The upper cover of a robot's wrist camera closes the wiring space to IP54 and carries three push buttons (M12 × 0.75, 9 mm long, with an O-ring under the rim and a 15 mm nut) that an operator presses while guiding the arm by hand. Measured from the lens axis and up from the seam with the lower cover, which is a rounded 51 × 68 mm outline, a metal shelf 54 mm wide has its top at 15 mm, with screw holes 15 mm outward and 9 mm to each side, and 23 mm to one side. A metal neck, 36 mm wide with its top at 33 mm and 5 mm corners, enters from the arm's side, ends 17 mm short of the axis and wears 2 mm foam tape that should be squeezed to 1.3 mm. The lower cover carries a foam gasket, 3 mm wide and 0.8 mm inside the outline, that seals on this cover's plain edge; knocks may reach 150 N, and 1,000 are needed a year.

A shell with a finished outside, screw bosses and button seats in one piece points to injection moulding, in PC-ABS for toughness. The wall is 2.5 mm. The sides lean in by 2° each, so the shell draws off its core, and the shoulders round over to a top 46 mm above the seam.

The buttons run in a row from the top down one shoulder, under a thumb. A strip 18 mm wide and 0.4 mm deep marks the row. Each button has a 12.2 mm hole with a flat for its rim and O-ring outside and another for its nut inside. The two holes on the shoulder point about 44° and 82° away from the draw, so each needs a slide in the mould.

A notch, open at the lower edge, drops over the neck with 1.3 mm on top for the tape. Its sides lean so that it draws too, and leave 1.5 mm at the seam and 1.2 mm near the top, which still squeezes the tape everywhere. Three bosses stand on the shelf and take tapping screws from below, so no screw shows.

Whether shell and bosses stand a 150 N knock is to be tested on first mouldings.

CAD program (CadQuery, mm):

```python
"""Camera hood. z runs up from the tool flange's face and x outward from the flange's axis: the seam is at z = 11, the lens axis at x = 77."""

import math
import cadquery as cq

GASKET_T = 2


def squeezed(t):
    """Foam is fitted at two thirds of its thickness."""
    return round(t * 2 / 3, 1)


SMALL_R = 43
BUTTON_THREAD = (12, 0.75)
LENS_X = 77
POD_T, POD_FULL = 2.5, 3  # wall; 2 would be an ellipse
POD_RIM = -49.6
POD_SEAM = 11
POD_SHOULDER = 30
POD_TOP = 57
SLEEVE_ROWS = ((POD_RIM, 45, 61), (-20, 49, 65), (POD_SEAM, 51, 68))  # z, depth, width
POD_CROWN, POD_TAPER = (20, 26), 0.07
STRIP_W, STRIP_Z, STRIP_DEEP = 18, 22, 0.4
POD_BUTTON_ANGLES = (0, 39, 70)
POD_BUTTON_SEATS = ((0, 2.2), (1, 3.7), (0.7, 3))
NECK_W = 36
NECK_TOP = 44
NECK_X = 60
NECK_ROUND = 5
SHELF_Z = 22
SHELF_T = 4
HOOD_BOSSES = ((92, -9), (92, 9), (LENS_X, 23))


def polar(r, angle):
    return r * math.cos(math.radians(angle)), r * math.sin(math.radians(angle))


def closed_curve(points):
    """A smooth closed wire of two halves, through an even number of points."""
    n = len(points)

    def way(k):
        near = points[(k + 1) % n] - points[k - 1]
        far = points[(k + 2) % n] - points[k - 2]
        return (near * 8 - far) * (1 / 12)

    return cq.Wire.assembleEdges([
        cq.Edge.makeSpline([points[k % n] for k in range(a, a + n // 2 + 1)],
                           tangents=[way(a), way((a + n // 2) % n)],
                           parameters=list(range(n // 2 + 1)), scale=False)
        for a in (0, n // 2)])


def pod_outline(z, depth, width):
    """Between an ellipse and a rectangle."""
    points = []
    for angle in range(45, 405, 10):
        cos, sin = polar(1, angle)
        reach = (abs(cos) ** POD_FULL + abs(sin) ** POD_FULL) ** (-1 / POD_FULL)
        points.append(cq.Vector(LENS_X + reach * cos * depth / 2, reach * sin * width / 2, z))
    return closed_curve(points)


def hood_body(inset, foot):
    full = [v - 2 * inset for v in SLEEVE_ROWS[-1][1:]]
    rows = [(foot + (POD_SHOULDER - foot) * k / 7, *full) for k in range(7)]
    for angle in range(0, 81, 8):
        cos, sin = polar(1, angle)
        z = POD_SHOULDER + (POD_TOP - inset - POD_SHOULDER) * sin / polar(1, 80)[1]
        rows.append((z, *(c + (v - c) * cos for v, c in zip(full, POD_CROWN))))
    return cq.Solid.makeLoft([pod_outline(z, *(v - POD_TAPER * (z - POD_SEAM) for v in sizes)) for z, *sizes in rows])


def button_seat(body, angle):
    """The buttons stand square on the strip that runs down one shoulder of the hood."""
    cos, sin = polar(1, angle)
    start = cq.Vector(LENS_X, 0, STRIP_Z)
    ray = cq.Edge.makeLine(start, start + cq.Vector(0, -sin, cos) * 100)
    point = max((v.Center() for v in ray.intersect(body).Vertices()), key=lambda p: (p - start).Length)
    spot = cq.Vertex.makeVertex(*point.toTuple())
    normal = min(body.Faces(), key=lambda f: f.distance(spot)).normalAt(point)
    return cq.Plane(origin=point, xDir=(1, 0, 0), normal=(0, normal.y, normal.z))


strip_body = hood_body(STRIP_DEEP, POD_SEAM - 1)
seats = [button_seat(strip_body, angle) for angle in POD_BUTTON_ANGLES]

strip = (
    cq.Workplane("XZ", origin=(0, STRIP_W / 2, 0))
    .center(LENS_X, STRIP_Z + 30)
    .slot2D(60, STRIP_W, 90)
    .extrude(60)
    .cut(strip_body)
)
skin = cq.Workplane(obj=hood_body(0, POD_SEAM)).cut(strip)

room = cq.Workplane(obj=hood_body(POD_T, POD_SEAM - 1))
for seat, (rim, nut) in zip(seats, POD_BUTTON_SEATS):
    room = room.cut(cq.Workplane(seat).workplane(offset=-nut).rect(200, 200).extrude(100))
boss = (
    cq.Workplane("XZ")
    .polyline([(1.2, 0), (2.9, 0), (3.2, 30), (0, 30), (0, 18), (1.03, 18)])
    .close()
    .revolve(360, (0, 0), (0, 1))
)
for x, y in HOOD_BOSSES:
    room = room.cut(boss.translate((x, y, SHELF_Z + SHELF_T)))

half, top = NECK_W / 2 + squeezed(GASKET_T), NECK_TOP + squeezed(GASKET_T)
notch = (
    cq.Workplane("YZ", origin=(SMALL_R, 0, 0))
    .polyline([(-half - 0.25, POD_SEAM - 1), (half + 0.25, POD_SEAM - 1), (half - 0.1, top), (-half + 0.1, top)])
    .close()
    .extrude(NECK_X + 3 - SMALL_R)
    .edges("|X")
    .edges(">Z")
    .fillet(NECK_ROUND + squeezed(GASKET_T))
)

result = skin.cut(room).cut(notch)

above = 0.2
for seat, (rim, nut) in zip(seats, POD_BUTTON_SEATS):
    mouth = cq.Workplane(seat).workplane(offset=above)
    result = result.cut(mouth.circle((BUTTON_THREAD[0] + 0.2) / 2).extrude(-(nut + 0.5 + above)))
    if rim:
        result = result.cut(mouth.circle((BUTTON_THREAD[0] + 2.5) / 2).extrude(-(rim + above)))
```
